Each bottom wheel of a tracked mower turns on two 6204 bearings (20 mm bore) round a fixed axle, which this part is. It crosses a channel beam whose flanges are 4 mm thick, measure 84 mm over their outer faces and have 20.4 mm openings. A support ring, 20 mm bore and 2 mm thick, lies on each outer face. At the four end wheels the axle also passes the two legs of a tensioning fork, 6 mm thick with 20.4 mm holes, just inside the flanges. Counting from the wheel's middle, the bearings sit between 5.85 and 19.85 mm on both sides. The axle must go in from one side, come out for service, and let its fastenings clamp flanges, sleeves and inner rings into one stack. In the worst case one wheel carries the whole machine, 1,570 N. Mud and water are constant. Six per machine make 3,600 a year.

A plain pin with no shoulder goes in and comes out on the outer side alone, which it must, as the hull stands only 40 mm from the beam's inner flange. So I make it 19.98 mm over its whole length and tap both ends M10. At 86 mm long it passes both flanges and ends halfway into each support ring. The bolts' washers therefore bear on the rings and clamp the beam, not the axle's ends.

The threads are 22 mm deep, enough for 15 mm of bolt. The drilled holes stop short of the bearings' middles, so the section there is solid. With 785 N on each bearing, 27 mm inside the flange, the moment is 21 N m, or 27 MPa. C45 leaves plenty for shocks and gives strong threads. The ends are chamfered by 0.8 mm to enter the bearings, and zinc keeps off rust. The 19.98 mm is measured over the zinc: for a coat of 8 µm the steel is turned to 19.964 mm, since a bearing's bore may be as small as 19.99 mm.

The part in build123d (millimetres):

```python
"""Axle."""

import math
from functools import cache
from build123d import *

AXLE_RING = (20, 28, 2)  # support ring, DIN 988
BEAM_WIDTH = 84
AXLE_D = 19.98
AXLE_TAP = 22
AXLE_DRILL = 27
AXLE_EDGE = 0.8
AXLE_LENGTH = BEAM_WIDTH + AXLE_RING[2]  # through both flanges and half into each ring, so that its bolts clamp beam, fork, spacers and inner rings


def rounded(corners):
    """A face with straight sides; a corner is (u, v), or (u, v, radius) where it is rounded."""
    with BuildSketch() as face:
        Polygon(*[c[:2] for c in corners], align=None)
        for u, v, radius in (c for c in corners if len(c) == 3):
            fillet(face.vertices().sort_by_distance((u, v, 0))[0], radius)
    return face.sketch


def turned(corners):
    """The half section (radius, z) of a round piece, for revolving about z."""
    return Plane.XZ * rounded(corners)


@cache
def make_axle():
    end, r, point = AXLE_LENGTH / 2, AXLE_D / 2, 4.25 / math.tan(math.radians(70))
    half = [(0, end - AXLE_DRILL - point), (4.25, end - AXLE_DRILL), (4.25, end - AXLE_TAP), (5, end - AXLE_TAP), (5, end), (r - AXLE_EDGE, end), (r, end - AXLE_EDGE)]
    with BuildPart() as axle:
        revolve(turned(half + [(u, -z) for u, z in half[::-1]]), Axis.Z)
    return axle.part


result = make_axle()
```
